This is the last link but one of a small robot arm. It tilts between the cheeks of a fork and holds the drive that turns the tool. Datum: the crossing of tilt and tool axes; x toward the tool, y left.

- Fork cheeks at y ±35; tilt ±120°.
- Left, tilt reducer: output face at y 26, 36 mm across; eight M3 on 27 mm and a 3 mm dowel. Its fixed 48 mm body reaches y 28.
- Right: bearing 35 × 44 × 5, outer ring from y −34. The motor's wires come through it.
- Front, tool reducer: face at x 41, pilot 50 mm, eight M3 on 56 mm and a 3 mm dowel.
- Motor: 40 mm square, flange at x 32, pilot 30 mm, four M3 on 45 mm; it ends at x −52. Shaft seal 8 × 12 × 3.
- Rear cap: from x −28, two M3 at y ±12, z 27.
- Zero of each axis, set by a gauge with two pins: a 3 mm hole on top at y −24 pairs with one in the fork's right cheek, and a 3 mm hole below at x 30 with the pin hole of the tool's flange.
- 19 N m about the tilt axis, 3 kg on the tool.
- Dry; 3,000 a year.

Width is the problem: a 40 mm motor, a reducer's output and a bearing share the 70 mm between the cheeks. The body is 68 mm wide, which leaves 1 mm a side.

On the left only 4 mm of wall separates the motor's room from the reducer. Eight M3 through it hold 8 × 3,000 × 0.15 × 0.0135 = 49 N m, at 3 kN each, against 19. They need button heads: these stand 1.65 mm high and clear the motor by 0.35 mm, where a 3 mm cap head would hit it.

At the front a 9 mm wall carries the reducer on one side and the motor on the other, with the shaft seal between them, so no separate flange is needed. On the right the bearing's outer ring is pressed in, and the wires pass through its middle.

The inside widens behind these walls for plugs and wires. A sand core forms that in a gravity die, and 3,000 a year pays for the die.

The model, in CadQuery:

```python
"""Tilt body."""

import math
import cadquery as cq

DRAFT = 1.5
SLOPE = math.tan(math.radians(DRAFT))
STOCK = 2  # on cast faces that are machined
SEAT_LEAD = 0.3
SQUEEZE = 0.02
PITCH = {2.5: 0.45, 3: 0.5, 4: 0.7, 5: 0.8, 6: 1, 8: 1.25, 10: 1.5}
CLEAR = {2.5: 2.9, 3: 3.4, 4: 4.5, 5: 5.5, 6: 6.6, 8: 9, 10: 11}
CHEEK_FLOOR = 41
MOTOR6_SEAT = (-21.2, 21.2, -21.8, 21.8, 7.5)
TILT_R, TILT_Y, NOSE_R, NOSE_X = 36, 34, 33, 41
TILT_WALL_Y = 22
CAP_X0 = -28
CAP_Y = 26
CAP_Z = 33.5
GEAR14 = dict(flange=7, body=48, length=22, output=36, output_bolts=(27, 8, 3), output_dowels=(3, 8, [0]))
GEAR6 = dict(bolts=(56, 8, 3), pilot=50, pilot_h=1.5, dowel=(3, 8, [0]))
MOTOR50 = dict(bolts=(45, 4, 3), boss=30, boss_h=2.5, shaft=8)
ADAPTER14 = dict(length=9)
BEARING5 = dict(outside=44, width=5)
SEAL = {14: dict(outside=20, width=3), 8: dict(outside=12, width=3)}
GAUGE_PIN = 3
X, Y, Z = (1, 0, 0), (0, 1, 0), (0, 0, 1)
BACK, RIGHT, DOWN = (-1, 0, 0), (0, -1, 0), (0, 0, -1)

GEAR5_AT = cq.Plane((0, CHEEK_FLOOR + GEAR14["flange"], 0), Z, RIGHT)
GEAR6_AT = cq.Plane((NOSE_X, 0, 0), DOWN, X)


def clearance(at, way, size, depth):
    return dict(at=at, way=way, d=CLEAR[size], depth=depth)


def tapped(at, way, size, depth, blind=True):
    return dict(at=at, way=way, d=size, depth=depth, pitch=PITCH[size], blind=blind)


def reamed(at, way, size, depth, blind=True):
    return dict(at=at, way=way, d=size, depth=depth, ream=True, blind=blind)


def circle(bolts, z, place, angles=None):
    """The points of a bolt circle, at a height in a frame."""
    angles = angles or [360 * (k + 0.5) / bolts[1] for k in range(bolts[1])]
    r = bolts[0] / 2
    return [place.toWorldCoords((r * math.cos(math.radians(a)), r * math.sin(math.radians(a)), z)).toTuple() for a in angles]


def dowel_holes(bolts, dowels, z, way, depth, place, blind=True):
    return reamed(circle(bolts, z, place, dowels[2]), way, dowels[0], depth, blind)


def gauge_hole(at, way):
    """One of a pair across a joint, which take the two pins of a gauge only at the axis's zero"""
    return dict(at=[at], way=way, d=GAUGE_PIN, depth=GAUGE_PIN, blind=True, rise=1)


TILT_SEAT_Y = CHEEK_FLOOR + GEAR14["flange"] - GEAR14["length"]
CAP_SCREWS = [(12, 27), (-12, 27)]
TILT_ROOM_Y, TILT_ROOF_Z = TILT_WALL_Y - 0.7, 22
MOTOR6_X = NOSE_X - ADAPTER14["length"]
MOTOR6_BOSS_H = MOTOR50["boss_h"] + 0.3
SEAL6 = SEAL[MOTOR50["shaft"]]

# point, direction, diameter, depth and whether it fits
TILT_BORES = {
    "room": ((0, TILT_Y, 0), RIGHT, GEAR14["body"] + 2, TILT_Y - TILT_SEAT_Y - 1.5),
    "gear 5": ((0, TILT_SEAT_Y + 1.5, 0), RIGHT, GEAR14["output"], 1.5, True),
    "bearing": ((0, -TILT_Y, 0), Y, BEARING5["outside"] - SQUEEZE, BEARING5["width"], True),
    "cable way": ((0, -TILT_Y, 0), Y, 41, 8),
    "screw seat": ((0, TILT_ROOM_Y, 0), Y, 36, TILT_WALL_Y - TILT_ROOM_Y),
    "gear pilot": ((NOSE_X, 0, 0), BACK, GEAR6["pilot"], GEAR6["pilot_h"] + 0.1, True),
    "shaft hole": ((NOSE_X, 0, 0), BACK, MOTOR50["shaft"] + 2, ADAPTER14["length"]),
    "motor pilot": ((MOTOR6_X, 0, 0), X, MOTOR50["boss"], MOTOR6_BOSS_H, True),
    "seal": ((MOTOR6_X + MOTOR6_BOSS_H, 0, 0), X, SEAL6["outside"], SEAL6["width"], True),
}
TILT_HOLES = {
    "gear 5": clearance(circle(GEAR14["output_bolts"], GEAR14["length"], GEAR5_AT), RIGHT, 3, 5),
    "gear 6": tapped(circle(GEAR6["bolts"], 0, GEAR6_AT), BACK, 3, 8),
    "motor": tapped(circle(MOTOR50["bolts"], -GEAR6["pilot_h"] - 0.1, GEAR6_AT), BACK, 3, 7.5, False),
    "cap": tapped([(CAP_X0, y, z) for y, z in CAP_SCREWS], X, 3, 7),
    "dowel 5": dowel_holes(GEAR14["output_bolts"], GEAR14["output_dowels"], GEAR14["length"], RIGHT, 5, GEAR5_AT, False),
    "dowel 6": dowel_holes(GEAR6["bolts"], GEAR6["dowel"], 0, BACK, 4.5, GEAR6_AT),
    "gauge 5": gauge_hole((0, 10 - TILT_Y, TILT_R + 0.5), DOWN),
    "gauge 6": gauge_hole((NOSE_X - 11, 0, -NOSE_R), Z),  # its mate is the tool flange's pin hole
}


def turned(axis, profile, at=(0, 0, 0)):
    """Revolves corners (radius, height) about an axis through a point."""
    radial = cq.Vector(BACK if abs(axis[2]) > 0.5 else DOWN)
    plane = cq.Plane(at, radial, radial.cross(cq.Vector(axis)))
    return cq.Workplane(plane).polyline(profile).close().revolve(360, (0, 0, 0), (0, 1, 0))


def block(x0, x1, y0, y1, z0, z1):
    return cq.Workplane("XY").box(x1 - x0, y1 - y0, z1 - z0, centered=False).translate((x0, y0, z0))


def bored(at, way, d, depth, fit=False):
    """Round seats; those that fit have a lead-in."""
    r, lead = d / 2, SEAT_LEAD
    mouth = [(r + lead, -STOCK), (r + lead, 0), (r, lead)] if fit else [(r, -STOCK)]
    return turned(way, [(0, -STOCK), *mouth, (r, depth), (0, depth)], at)


def drilled(at, way, d, depth, pitch=0, ream=False, blind=False, rise=0):
    """The holes of a pattern, as a list of tools."""
    r = d / 2
    profile = [(0, -rise), (r, -rise), (r, depth)]
    if blind:
        core = round(d - (pitch or 0.2 * ream) + 0.01, 1) / 2
        # how deep the drill goes, at its full diameter, ahead of a tap or reamer
        deep = depth + (2 * pitch if pitch else ream)
        if core < r:
            profile += [(core, depth), (core, deep)]
        profile.append((0, deep + 0.6 * core))
    else:
        profile.append((0, depth))
    return [turned(way, profile, point) for point in at]


# the casting's outside
end, rise = TILT_Y + 1.5, CAP_Y * SLOPE
skin = turned(Y, [(0, -end), (TILT_R, -end), (TILT_R + end * SLOPE, 0), (TILT_R, end), (0, end)])
nose = cq.Workplane("YZ").circle(NOSE_R).extrude(NOSE_X + STOCK)
cap_end = (
    cq.Workplane("YZ")
    .polyline([(0, -CAP_Z - rise), (CAP_Y, -CAP_Z), (CAP_Y, CAP_Z), (0, CAP_Z + rise), (-CAP_Y, CAP_Z), (-CAP_Y, -CAP_Z)])
    .close()
    .extrude(-40)
    .edges("|X and (<Y or >Y)")
    .fillet(5)
)
skin = skin.union(nose).union(cap_end)

# the room inside
y, seat = TILT_ROOM_Y, MOTOR6_X - 1.5
room = (
    block(CAP_X0 - 5, seat, -y, y, -24, TILT_ROOF_Z).edges("|X").fillet(3)
    .union(block(CAP_X0 - 5, CAP_X0 + 36, -y, y, -30, 0).edges("|X").fillet(3))  # room for the plugs
    .union(cq.Workplane("XZ").circle(24).extrude(27))  # and for their wires
    .union(block(-14, 8, -27, -17, -29.5, 0).edges("|Y").fillet(5))
    .union(cq.Workplane("XZ").circle(18.5).extrude(40))
)

# machining
body = skin.cut(room).intersect(block(CAP_X0, NOSE_X, -TILT_Y, TILT_Y, -50, 50))
y0, y1, z0, z1, radius = MOTOR6_SEAT
body = body.cut(block(MOTOR6_X - 3, MOTOR6_X, y0, y1, z0, z1).edges("|X").fillet(radius))
for bore in TILT_BORES.values():
    body = body.cut(bored(*bore))
for holes in TILT_HOLES.values():
    for hole in drilled(**holes):
        body = body.cut(hole)

result = body
```
